- Backs up a plastic sleeve that catches wafers sliding out of their cassette in a spinning rotor.
- Comes out in the workshop for a new sleeve, which is pushed on from the head end: 6.4 mm bore, 8 mm outside. The sleeve must not slide off the foot.
- Datum: the rod's foot, on the front face of a 2.5 mm dish.
- Foot: held by an M4 × 8 countersunk screw from behind, through a 5.6 mm hole, at 2 kN preload.
- Head: axis 154.5 mm above the dish, pointing outward into a blind slot 6.4 mm wide that ends 43 mm from the foot's axis.
- The upright must be straight to at least 134 mm, past the last wafer.
- At 2,000 rpm: 160 N spread along it; 1.4 N·m at the foot, up to 2.5 if the head is pulled into place.
- Quantity: 400 a year, used wet at up to 60 °C.

The sleeve's bore sets 6 mm bar, and the foot is then the hard part: 6 mm of steel over a 5.6 mm hole has almost nothing to sit on. So the foot is upset to a collar 8 mm across and 1.5 mm high. Under 2 kN it presses with 78 MPa, and the joint stays shut up to 2,000 × 38.2 / 25.6 = 3.0 N·m, above the worst 2.5. The collar also stops the sleeve.

The foot is tapped M4, 7 mm deep. The screw reaches 5.5 mm into it, and the thread leaves a 1 mm wall in the bar.

The bend has an 18 mm radius, gentle enough for a warm sleeve to pass. It leaves the upright straight up to 136.5 mm.

It is cold-drawn 316L, chamfered, upset and bent. The foot is then ground square and to height, so that the collar seats flat and the head meets its slot.

CAD program (OpenSCAD, mm):

```openscad
// Retaining rod.

$fn = 96;
eps = 0.01;

CAGE_H = 159;  // from the dish to the ring at the rotor's front end
BLOCK_AT = 99;  // from the rotor's spin axis to the mouth of the head's slot
SLOT_DEPTH = 9;
LEAD_IN = 0.5;  // on the slot's mouth and the rods' ends
ROD_D = 6;
ROD_BEND_R = 18;
ROD_DROP = 4.5;  // from the ring to the axis of a rod's head
ROD_H = CAGE_H - ROD_DROP;
RETAIN_R = 65;
RETAIN_REACH = BLOCK_AT - RETAIN_R;
COLLAR_D = 8;  // upset foot of a retaining rod, under the end of its sleeve
COLLAR_H = 1.5;
SCREW_D = 4;
ROD_TAP_L = 7;

// straight length of rod, chamfered at its free end on z = 0
module rod_leg(length) {
    hull() {
        cylinder(h = length, d = ROD_D - 2 * LEAD_IN);
        translate([0, 0, LEAD_IN])
            cylinder(h = length - LEAD_IN, d = ROD_D);
    }
}

module bent_rod(start, reach) {
    end = reach + SLOT_DEPTH;

    translate([0, 0, start])
        rod_leg(ROD_H - ROD_BEND_R - start + eps);

    translate([ROD_BEND_R, 0, ROD_H - ROD_BEND_R])
        rotate([90, 0, 0])
            rotate([0, 0, 90])
                rotate_extrude(angle = 90)
                    translate([ROD_BEND_R, 0])
                        circle(d = ROD_D);

    translate([end, 0, ROD_H])
        rotate([0, -90, 0])
            rod_leg(end - ROD_BEND_R + eps);
}

// tapped hole, drawn at the thread's outside diameter (drill 3.3 for M4), countersunk at 90 degrees, up from z = 0
module screw_hole() {
    translate([0, 0, -eps])
        cylinder(h = ROD_TAP_L + eps, d = SCREW_D);
    translate([0, 0, -eps])
        cylinder(h = LEAD_IN + eps, r1 = SCREW_D / 2 + LEAD_IN + eps, r2 = SCREW_D / 2);
}

difference() {
    union() {
        bent_rod(0, RETAIN_REACH);
        cylinder(h = COLLAR_H, d = COLLAR_D);
    }
    screw_hole();
}
```
